Four equal rods hang a ring, which carries a silicon wafer, from a turning hub inside a vacuum chamber.

- The hub's underside is 117 mm above the ring's top face.
- Hub: 6 mm thick, 4.5 mm holes; drilled-through M4x12 screws come down from above.
- Ring: 8 mm thick, M4 threads right through.
- All rods stand at 64 mm radius. A fixed heater of 58 mm radius stands inside them, and the ring's edge is at 70 mm.
- Load: ring, holder and wafer, about 0.5 kg, plus a 20 N sideways knock from a hand.
- Up to 20 rpm; the heater beside them reaches 500 °C inside.
- High vacuum: no trapped air, no plating.
- 80 a year.

The heater stands still while the rods pass it, so slimness counts. Bright 304 bar of 7 mm leaves 2.5 mm to the heater and still has 1.5 mm of wall round an M4 thread. Bare stainless suits heat and vacuum.

Each rod is 117 mm between its faces, all turned to one length so the ring hangs level. The lower end is an M4 stud 7 mm long, which stays inside the 8 mm ring. An undercut of 3 mm diameter lets the shoulder seat flat. The upper end has an M4 thread 9 mm deep; the hub's screw enters 6 mm and vents the blind hole through its own bore.

A 20 N knock shared by four rods gives 5 N x 58.5 mm = 290 N·mm at each end. In the 3 mm undercut that is 110 MPa, even without help from the shoulder. The ring moves by about 0.03 mm.

CAD program (FreeCAD, mm):

```python
"""Hanger."""

import math
import FreeCAD as App
import Part
from FreeCAD import Vector

HUB_Z = 1145
RING_Z = 1020
RING_T = 8
COARSE = {3: 0.5, 4: 0.7, 5: 0.8, 6: 1, 8: 1.25, 10: 1.5, 12: 1.75}
TAP_DRILL = {3: 2.5, 4: 3.3, 5: 4.2, 6: 5, 8: 6.8, 10: 8.5, 12: 10.2}
DRILL_POINT = math.tan(math.radians(20)) / 2


def blind_hole(d, depth, core, end, z):
    point = DRILL_POINT * core
    thread = Part.makeCylinder(d / 2, depth, Vector(0, 0, z - depth))
    drill = Part.makeCylinder(core / 2, end - depth, Vector(0, 0, z - end))
    tip = Part.makeCone(0, core / 2, point, Vector(0, 0, z - end - point))
    return thread.multiFuse([drill, tip])


def tap(body, d, depth, z):
    """Blind threads in a face that looks along z; the core hole goes two pitches deeper."""
    return body.cut(blind_hole(d, depth, TAP_DRILL[d], depth + 2 * COARSE[d], z))


HANGER_L = HUB_Z - RING_Z - RING_T

rod = Part.makeCylinder(7 / 2, HANGER_L)
neck = Part.makeCylinder(3 / 2, 1.5, Vector(0, 0, -1.5))
stud = Part.makeCylinder(4 / 2, 7 - 1.5 - 0.4, Vector(0, 0, -7 + 0.4))
bevel = Part.makeCone(4 / 2 - 0.4, 4 / 2, 0.4, Vector(0, 0, -7))

hanger = rod.multiFuse([neck, stud, bevel])
hanger = tap(hanger, 4, 9, HANGER_L)

result = hanger.removeSplitter()
Part.show(result)
```
